The travel motor and hose ends of a crawler track sit in a steel box that is open toward the middle of the machine. This part closes it and comes off for service.

Positions are from the sprocket axle, x forward, z up.
- The box's rim is a 6 mm wall. Its inside is an arc of radius 184 round the rear; a tangent below rises forward at 4 degrees; a tangent above falls at 32 degrees and blends by a 110 radius into a level line at z = 98.
- In front, the rim is the edge of a 20 mm plate, x = 265 to 285, z = -171 to 104.
- Three lugs tapped M10 lie level with the rim, at (225, 76), (243, -125) and (-146, -68).
- Inside, four M10 cap screws hold the motor's brake valve, at x = -34 and 20, z = -48 and 48. Their heads end level with the rim.
- Splashed mud and stray stones; no machine load.
- One person removes it with one spanner.
- Yearly need: 240.

The rim lies in one plane and nothing loads the cover but mud and stones, so a flat 3 mm sheet of S235 does the job, on a frame of the same sheet. Both are laser cut, with no bends, and one person can lift the 4.8 kg.

The heads of the four valve screws end in the rim's plane, so a flat sheet alone would have no gap to them. Any welding error in the box's depth could leave it standing on them instead of on the rim. The frame lifts the sheet 3 mm off the heads, which is more than the 2 mm by which a welded box of this depth commonly strays. It is 38 mm wide inside the wall and the front plate, so that it also covers the lugs, and it keeps the rim closed against mud. Short fillet welds along its inner edge hold it to the sheet, clear of the rim.

The other track's box is a mirror image, so half of the 240 covers have the frame welded to the sheet's other face. The blanks are the same.

The outline, the same for sheet and frame, runs 1 mm inside the wall's outer edge. The cover therefore rests on 5 mm of the 6 mm rim, but no edge sticks out to catch a stone. In front it goes on to x = 285 and covers the full 20 mm thickness of the plate there.

Three 11 mm holes through sheet and frame match the lugs. Past these 6 mm, an M10 x 20 bolt reaches 14 mm into its lug. The extra millimetre on M10 lets a lug stand 0.5 mm off its place. Lugs welded one by one can stray by 1 mm, so they must be bolted to a cover, or to a plate drilled like it, while they are tacked. All cut edges are broken by 0.25 mm, because the cover is handled bare at every service.

The model, in FreeCAD:

```python
"""Motor cover of the left track: the origin is on the sprocket axle in the rim's plane, x is forward, y is up (the brief's z) and z points away from the box.
The right track's cover has the frame on the sheet's other face."""

import math
import FreeCAD as App
import Part
from FreeCAD import Vector


def sin(degrees):
    return math.sin(math.radians(degrees))


def cos(degrees):
    return math.cos(math.radians(degrees))


def tan(degrees):
    return math.tan(math.radians(degrees))


def polar(radius, angle):
    return Vector(radius * cos(angle), radius * sin(angle), 0)


EDGE_BREAK = 0.25  # on cut edges that a hand meets
AXLE_Z = 281  # the sprocket axle's height above the ground
THICK = 20
BEAM_X = 285
BOX_TOP = 385
BOX_R = 184
GUARD_T = 6
BOX_SLOPE, BOX_CHIN, BOX_COVE = 32, 4, 110
END_PLATE_X = BEAM_X - THICK
LUG, LUG_REACH, MOTOR_COVER_T = 30, 22, 3
FRAME_T, FRAME_W = 3, LUG_REACH + LUG / 2 + 1  # welded to the sheet, it keeps it off the valve screws' heads; it reaches 1 mm past the lugs
COVER_DEPTH = FRAME_T + MOTOR_COVER_T


def box_outline(rise, end=END_PLATE_X):
    """The inside of the box's wall, or a line so far outside it, about the axle: from the chin round the motor to the top, closed at the end."""
    r, top = BOX_R + rise, BOX_TOP - AXLE_Z - GUARD_T + rise
    chin, brow = polar(r, BOX_CHIN - 90), polar(r, 90 - BOX_SLOPE)
    start = Vector(end, chin.y + (end - chin.x) * tan(BOX_CHIN), 0)
    stop = Vector(end, top, 0)

    # the cove rounds the corner between the slope and the top
    cove = BOX_COVE - rise
    corner = Vector(brow.x + (brow.y - top) / tan(BOX_SLOPE), top, 0)
    leg = cove * tan(BOX_SLOPE / 2)
    cove_start = corner + Vector(-leg * cos(BOX_SLOPE), leg * sin(BOX_SLOPE), 0)
    cove_end = corner + Vector(leg, 0, 0)
    cove_mid = cove_end + Vector(0, cove, 0) + polar(cove, -90 - BOX_SLOPE / 2)

    steps = [
        Part.LineSegment(start, chin),
        Part.Arc(chin, Vector(-r, 0, 0), brow),
        Part.LineSegment(brow, cove_start),
        Part.Arc(cove_start, cove_mid, cove_end),
        Part.LineSegment(cove_end, stop),
        Part.LineSegment(stop, start),
    ]
    return Part.Face(Part.Wire([step.toShape() for step in steps]))


LUGS = [Vector(225, BOX_TOP - AXLE_Z - GUARD_T - LUG_REACH, 0), Vector(END_PLATE_X - LUG_REACH, -125, 0),
        polar(math.sqrt(BOX_R ** 2 - (LUG / 2) ** 2) - LUG_REACH, 205)]
MOTOR_COVER_HOLES = [Part.makeCylinder(11 / 2, COVER_DEPTH, at) for at in LUGS]

cover = box_outline(GUARD_T - 1, BEAM_X).extrude(Vector(0, 0, COVER_DEPTH))  # sheet and frame as one
cover = cover.cut(MOTOR_COVER_HOLES).Solids[0]

# the cut edges on both sides of the plate
cover = cover.makeChamfer(EDGE_BREAK, [e for e in cover.Edges if abs(e.Length - COVER_DEPTH) > 0.01])

cover = cover.cut(box_outline(-FRAME_W, END_PLATE_X - FRAME_W).extrude(Vector(0, 0, FRAME_T))).Solids[0]  # the frame's opening
bottom = min(cover.Faces, key=lambda face: face.CenterOfMass.z)
opening = sorted(bottom.Wires, key=lambda wire: wire.Length)[-2]  # the longest after the outline
cover = cover.makeChamfer(EDGE_BREAK, opening.Edges)

result = cover
Part.show(result)
```
